- Job: floor, front wall and rear wall of a tracked robot's hull, closed against water and mud; 60 a year.
- Datum: front axle y = 0, ground z = 0, x from the centreline.
- Side plates: inner faces at x = ±123, ending at y = 562. They can take the part's edges up to 2.5 mm deep.
- A 50 mm tube lies on the front axle at z = 85. Two 8 mm bars cross inside the hull at (y 55, z 57) and (y 500, z 48).
- Two 42 mm motors reach in from the right plate to x = -42, centred on (y 83, z 64.3) and (y 64.9, z 103.6).
- The deck's gasket rests at z = 125 and needs a land at front and rear.
- Three bulkheads, centred on y = 162, 258 and 452, have M4 threads in their feet at x = -70 and 66.
- Two circuit trays, a radio and a 2.8 kg battery's nest stand on the floor.
- The rear wall carries a 16 mm charge socket and a 12 mm vent.
- The underside slides over stair edges.

The hull needs one closed skin between two plates, so I fold it from a single 2 mm sheet. 5052-H32 takes the 3 mm inside radius, and all five bends are parallel, which suits the brake. The blank is laser cut with its holes, and the tub is powder coated.

The front wall stands at y = 30, 5 mm behind the axle tube. A 45° chin leads the belly over stair edges and passes 2.5 mm under the front bar. The belly's underside at z = 40 leaves 2 mm under the rear bar and 1.3 mm under the lower motor.

Lips of 22 mm turn inward at z = 125; they carry the gasket and have holes for clinch nuts. The front one ends 2.3 mm from the upper motor. At 250.6 mm wide, the tub enters each plate by 2.3 of the 2.5 mm.

Only six floor holes, for the bulkheads' feet, take a screw from below, each on a bonded seal. The rest take flush studs and blind standoffs; set with sealant, they keep the belly shut and smooth.

The model, in CadQuery:

```python
"""Hull tub."""

import cadquery as cq

PLATE_X = 123
PLATE_TOP = 125
TUB_T, TUB_BEND, TUB_FRONT, TUB_REAR, BELLY, TUB_CHIN, TUB_LIP, TUB_SEAT = 2, 3, 30, 556, 40, 30, 22, 2.5
PAN_Y, PAN_FEET = 210, 48
BULKHEAD_Y = (PAN_Y - PAN_FEET, PAN_Y + PAN_FEET, 452)
BULKHEAD_FEET = (-70, 66)
NOSE_SCREWS = [(x, 114) for x in (-112, 0, 112)]  # close the ports for the leak test and the threads for accessories
DOOR_ROW = (-86, -29, 29, 86)
FRONT_LIP_SCREWS, REAR_LIP_SCREWS = [(x, TUB_FRONT + 13) for x in (-50, 0, 50)], [(x, TUB_REAR - 13) for x in DOOR_ROW]
LIP_SCREWS = FRONT_LIP_SCREWS + REAR_LIP_SCREWS
BATTERY = (150, 134, 83)
BATTERY_Y = 366
NEST_SCREWS = [(x, s * (BATTERY[1] / 2 + 8.5)) for x in (-38, 38) for s in (-1, 1)]
BLIND_D = 7.1
TRAY_Y = (PAN_Y, 495)
TRAY_FEET = [(x, y) for x in (-88, 88) for y in (-27, 27)]
RADIO_X = 99.5
RADIO_SCREWS = [(0, -66), (0, 66)]
PANEL_Z, SOCKET_X, VENT_X = 98, 32, -20  # rear panel
FRONT_EARS = [(s * 101, TUB_FRONT + 13) for s in (-1, 1)]
CLEAR = {3: 3.4, 4: 4.5, 5: 5.5, 6: 6.6}
CLINCH_HOLE = 5.4


def drill(plane, origin, points, diameter, depth):
    """Holes that start at the points and run along the plane's normal, or against it if depth is negative."""
    return cq.Workplane(plane, origin=origin).pushPoints(points).circle(diameter / 2).extrude(depth)


TUB_PATH = [(TUB_FRONT, PLATE_TOP), (TUB_FRONT, BELLY + TUB_CHIN), (TUB_FRONT + TUB_CHIN, BELLY), (TUB_REAR, BELLY), (TUB_REAR, PLATE_TOP)]
TUB_W = 2 * (PLATE_X + TUB_SEAT - 0.2)

BELLY_SCREWS, BELLY_STUDS = [(x, y) for x in BULKHEAD_FEET for y in BULKHEAD_Y], [(x, y0 + y) for y0 in TRAY_Y for x, y in TRAY_FEET]
BELLY_STANDOFFS = [(RADIO_X + x, BATTERY_Y + y) for x, y in RADIO_SCREWS] + [(x, BATTERY_Y + y) for x, y in NEST_SCREWS]
PANEL_HOLES = [(SOCKET_X, 16.2), (VENT_X, 12.2)]

# bent sheet, open at both sides
part = (
    cq.Workplane("YZ")
    .polyline(TUB_PATH)
    .close()
    .extrude(TUB_W / 2, both=True)
    .edges("|X")
    .fillet(TUB_BEND + TUB_T)
    .faces("|X")
    .shell(-TUB_T)
)

# opening between the front and rear lips
opening = cq.Workplane("XY", origin=(0, (TUB_FRONT + TUB_REAR) / 2, PLATE_TOP)).box(
    TUB_W + 2, TUB_REAR - TUB_FRONT - 2 * TUB_LIP, 3 * TUB_T
)
part = part.cut(opening)

for points, diameter in ((BELLY_SCREWS, CLEAR[4]), (BELLY_STUDS, 4), (BELLY_STANDOFFS, BLIND_D)):
    part = part.cut(drill("XY", (0, 0, BELLY), points, diameter, TUB_T))
part = part.cut(drill("XY", (0, 0, PLATE_TOP), LIP_SCREWS + FRONT_EARS, CLINCH_HOLE, -TUB_T))
part = part.cut(drill("XZ", (0, TUB_FRONT, 0), NOSE_SCREWS, CLINCH_HOLE, -TUB_T))
for x, diameter in PANEL_HOLES:
    part = part.cut(drill("XZ", (0, TUB_REAR, 0), [(x, PANEL_Z)], diameter, TUB_T))

result = part
```
